- Right wall of a draw-out breaker's fixed cradle; 45 °C air, no fan.
- Datum: x from the centre, y rearward from the breaker's front plate, z from the floor. Wall's inner face: x 279.
- On the wall, as y / z. M8: floor channels 43, 67, 308, 332 / 20; cross members 406 / 26, 259, 488; racking cam plate 110, 142 / 288. M6: earth jaw 282, 300 / 350; shutter bracket 360 / 189, 329. M5: crank holder 146 / 30, 70; crank hook 44 / 256, 266.
- Roller rail inside, z 85 to 155; 10 mm screw heads pass at 290, 398 / 103.
- Welded to the wall: roller rail, rear post and, behind the clamp screw's seat, its M12 nut.
- With the breaker out, the shutter lever's heel rests on the inner face at 201 / 259.
- Across the wall, as x / z: M12 clamp screw 271 / 386, seat y 27; M10 steady bolt 301 / 401, y 62; top beam's M5 254 / 557, y 422, driven from behind; rear post's M8 264 / 12, 167, 270, 292, 347 and M8 earth bolt 260 / 52, y 458.
- Racking load: 750 N along y.
- Room: terminal block at x 225, compartment wall at 355.
- Yearly: 600.

Most neighbours bolt flat to this wall, but four need a face across it. All four faces are folded from the same 4 mm sheet, so no brackets have to be added and lined up. At 600 a year it is laser cut and folded with straight bends. The clamp nut, rail and post are then welded on, and only after that is the whole zinc plated: welding over zinc gives off harmful fumes and burns the coating away.

- **Rear flange:** full height, 49 mm wide. It stiffens the wall and takes the post, and ends 9 mm short of the terminal block.
- **Front lug:** turned inward for the clamp screw. Its 13.5 mm hole reaches 1.75 mm into the bend, where folding would pull a laser-cut hole out of round, so it is drilled after folding and before the nut is welded on.
- **Ear:** turned outward for the steady bolt.
- **Upper tab:** turned inward for the top beam. The rear flange hides its screw, so a 16 mm hole there lets the screwdriver through.

The cam plate's 750 N pulls in the plane of the sheet, where it is stiffest.

Only the top beam needs nearly the full 577 mm height, so ahead of it the upper edge falls to 377 as far as the lug and ear. Three windows with 12 mm corners let cooling air through to the poles.

The part in FreeCAD (millimetres):

```python
"""Cradle side right."""

import math
import FreeCAD as App
import Part
from FreeCAD import Vector

SIDES = (-1, 1)
AXES = {"x": Vector(1, 0, 0), "y": Vector(0, 1, 0), "z": Vector(0, 0, 1)}


def polar(centre, radius, angle):
    return centre[0] + radius * math.cos(math.radians(angle)), centre[1] + radius * math.sin(math.radians(angle))


def heading(a, b):
    return math.degrees(math.atan2(b[1] - a[1], b[0] - a[0]))


def grid(us, vs):
    return [(u, v) for u in us for v in vs]


def both(size, middle=0):
    return middle - size, middle + size


CLEAR = {3: 3.4, 4: 4.5, 5: 5.5, 6: 6.6, 8: 9, 10: 11, 12: 13.5}
EDGE_BREAK, SHORT_EDGE, SMALL_HOLE = 0.3, 7, 6.5  # large sheets: the break on their cut edges, left undrawn on shorter edges and smaller holes
CRADLE_IN, CRADLE_T, CRADLE_BEND = 279, 4, 3
CRADLE_OUT = CRADLE_IN + CRADLE_T
CRADLE_FRONT, CRADLE_BACK, CRADLE_TOP, CRADLE_WAIST = 6, 458, 577, 377
FLANGE_IN = 234
POST_HOLES = grid([264], (12, 167, 270, 292, 347))
EARTH_BOLT = (260, 52)
CLAMP, LUG_Y, LUG_Z = (271, 386), 27, (368, 415)
EAR_HOLE, EAR_Y, EAR_OUT = (301, 401), 62, 313
FLOOR_Y = (55, 320)
FLOOR_BOLT_Z = 20
CRADLE_WINDOWS = [((170, 310), (170, 245)), ((170, 310), (275, 328)), ((165, 275), (20, 70))]
MEMBER_Y = 422
MEMBER_BOLT_Y = 406
RAIL_T = 3
RAIL_Z = (85, 155)
TRACK_H = 30
TRACK_Z = RAIL_Z[0] + RAIL_T
TRACK_SCREWS = (290, 398)
TRACK_MIDDLE = TRACK_Z + TRACK_H / 2
HOLDER_SCREWS, HOOK_SCREWS = grid([146], (30, 70)), grid([44], (256, 266))
EARTH_Z = 350
EARTH_SPRING_SCREWS = (282, 300)
BEAM_SCREW = (254, 557)
BLOCK_Z = 259
BLOCK_Y = MEMBER_Y + CRADLE_T
BLOCK_BOLT_Z = 233
SHUTTER_SCREWS = grid([360], both(70))
RACK = (130, 192)
RACK_CRANK = 73
RACK_START = 93
RACK_PIN = polar(RACK, RACK_CRANK, RACK_START)
CAM_PLATE_BOLTS = grid(both(16, round(RACK_PIN[0])), [288])


def rect(us, vs, radius):
    return [(us[0], vs[0], radius), (us[1], vs[0], radius), (us[1], vs[1], radius), (us[0], vs[1], radius)]


def turn_at(a, b, c):
    return (heading(b, c) - heading(a, b) + 180) % 360 - 180


def place(axis, at, u, v):
    """Profiles across x are drawn in (y, z), across y in (x, z), across z in (x, y)."""
    return {"x": Vector(at, u, v), "y": Vector(u, at, v), "z": Vector(u, v, at)}[axis]


def outline(corners, axis, at):
    """A face through corners (u, v), or (u, v, radius) where one is rounded."""
    runs = []
    for k, corner in enumerate(corners):
        before, after = corners[k - 1], corners[(k + 1) % len(corners)]
        if len(corner) == 2:
            runs.append([place(axis, at, *corner)])
            continue
        turn, way, radius = turn_at(before, corner, after), heading(before, corner), corner[2]
        square = math.copysign(90, turn)
        centre = polar(polar(corner, -radius * math.tan(math.radians(abs(turn) / 2)), way), radius, way + square)
        runs.append([place(axis, at, *polar(centre, radius, way - square + turn * share)) for share in (0, 0.5, 1)])
    edges = []
    for k, run in enumerate(runs):
        edges.append(Part.LineSegment(runs[k - 1][-1], run[0]).toShape())
        if len(run) == 3:
            edges.append(Part.Arc(*run).toShape())
    return Part.Face(Part.Wire(edges))


def folded(thickness, radius, *path):
    """The section of a sheet along its middle line, with an inner radius at each bend."""
    edges = {}
    for side in SIDES:
        edge = [polar(path[0], thickness / 2, heading(*path[:2]) + 90 * side)]
        for a, b, c in zip(path, path[1:], path[2:]):
            turn = turn_at(a, b, c)
            corner = polar(b, thickness / 2 / math.cos(math.radians(turn / 2)), heading(a, b) + turn / 2 + 90 * side)
            edge.append((*corner, radius if turn * side > 0 else radius + thickness))
        edges[side] = [*edge, polar(path[-1], thickness / 2, heading(*path[-2:]) + 90 * side)]
    return [*edges[-1], *edges[1][::-1]]


def pad(corners, axis, start, end):
    """Extrudes an outline along an axis."""
    return outline(corners, axis, start).extrude(AXES[axis] * (end - start))


def drill(diameter, points, axis, start, end):
    return [Part.makeCylinder(diameter / 2, end - start, place(axis, start, *point), AXES[axis]) for point in points]


def sharp_edges(piece):
    """The edges at which two faces meet at an angle."""
    sharp = []
    for edge in piece.Edges:
        middle = edge.valueAt((edge.FirstParameter + edge.LastParameter) / 2)
        normals = [face.normalAt(*face.Surface.parameter(middle)) for face in piece.ancestorsOfType(edge, Part.Face)]
        if len(normals) == 2 and normals[0].dot(normals[1]) < 0.9:
            sharp.append(edge)
    return sharp


def deburred(piece, shortest=SHORT_EDGE):
    """A sheet piece with the edges of its outline, windows and holes broken, as it comes from the brushes."""
    edges = [edge for edge in sharp_edges(piece)
             if edge.Length > (math.pi * SMALL_HOLE if len(edge.Vertexes) == 1 else shortest)]
    return piece.makeChamfer(EDGE_BREAK, edges)


def make_cradle_side_right():
    mid, flat_end, sheet = CRADLE_IN + CRADLE_T / 2, CRADLE_BACK - CRADLE_T - CRADLE_BEND, (CRADLE_T, CRADLE_BEND)
    back, lug, ear, tab = CRADLE_BACK - CRADLE_T / 2, LUG_Y + CRADLE_T / 2, EAR_Y + CRADLE_T / 2, MEMBER_Y + CRADLE_T / 2
    plate = pad([(CRADLE_FRONT, 0), (flat_end, 0), (flat_end, CRADLE_TOP), (440, CRADLE_TOP, 2), (440, 500, 3), (388, 500, 3), (388, 425, 5), (300, 425), (200, CRADLE_WAIST),
                 (57, CRADLE_WAIST, 2), (57, LUG_Z[1]), (36, LUG_Z[1]), (36, 362, 2), (19, 362), (CRADLE_FRONT, 347),
                 (CRADLE_FRONT, 210), (19, 206, 2), (21, 178, 2), (CRADLE_FRONT, 183)], "x", CRADLE_IN, CRADLE_OUT)
    piece = plate.multiFuse([
        pad(folded(*sheet, (mid, flat_end - 2), (mid, back), (FLANGE_IN, back)), "z", 0, CRADLE_TOP),
        pad(folded(*sheet, (mid, 40), (mid, lug), (258, lug)), "z", *LUG_Z),
        pad(folded(*sheet, (mid, 54), (mid, ear), (EAR_OUT, ear)), "z", 387, LUG_Z[1]),
        pad(folded(*sheet, (mid, 444), (mid, tab), (245, tab)), "z", 538, 568),
    ]).removeSplitter()
    cuts = drill(CLEAR[12], [CLAMP], "y", LUG_Y, LUG_Y + 8)
    cuts += drill(CLEAR[10], [EAR_HOLE], "y", EAR_Y, EAR_Y + CRADLE_T)
    cuts += drill(CLEAR[5], [BEAM_SCREW], "y", MEMBER_Y, BLOCK_Y)
    for diameter, points in ((16, [(BEAM_SCREW[0], 559)]), (7, [(262, 503)]), (CLEAR[8], [(262, 456), EARTH_BOLT, *POST_HOLES])):
        cuts += drill(diameter, points, "y", flat_end, CRADLE_BACK)
    cuts += drill(CLEAR[8], [*floor_bolts(), *member_bolts(), *CAM_PLATE_BOLTS], "x", CRADLE_IN, CRADLE_OUT)
    cuts += drill(7, grid([42], (190, 276)), "x", CRADLE_IN, CRADLE_OUT)
    cuts += drill(5, [*HOLDER_SCREWS, *HOOK_SCREWS], "x", CRADLE_IN, CRADLE_OUT)
    cuts += drill(6, grid(EARTH_SPRING_SCREWS, [EARTH_Z]), "x", CRADLE_IN, CRADLE_OUT)
    cuts += drill(CLEAR[10], track_screws(), "x", CRADLE_IN, CRADLE_OUT)
    cuts += drill(CLEAR[6], shutter_screws(), "x", CRADLE_IN, CRADLE_OUT)
    for window in CRADLE_WINDOWS:
        cuts.append(pad(rect(*window, 12), "x", CRADLE_IN, CRADLE_OUT))
    return deburred(piece.cut(cuts).Solids[0])


def floor_bolts():
    return grid([y + offset for y in FLOOR_Y for offset in both(12)], [FLOOR_BOLT_Z])


def member_bolts():
    return grid([MEMBER_BOLT_Y], (BLOCK_Z - BLOCK_BOLT_Z, BLOCK_Z, 488))


def track_screws():
    return grid(TRACK_SCREWS, [TRACK_MIDDLE])


def shutter_screws():
    return [(y, BLOCK_Z + z) for y, z in SHUTTER_SCREWS]


result = make_cradle_side_right()
Part.show(result)
```
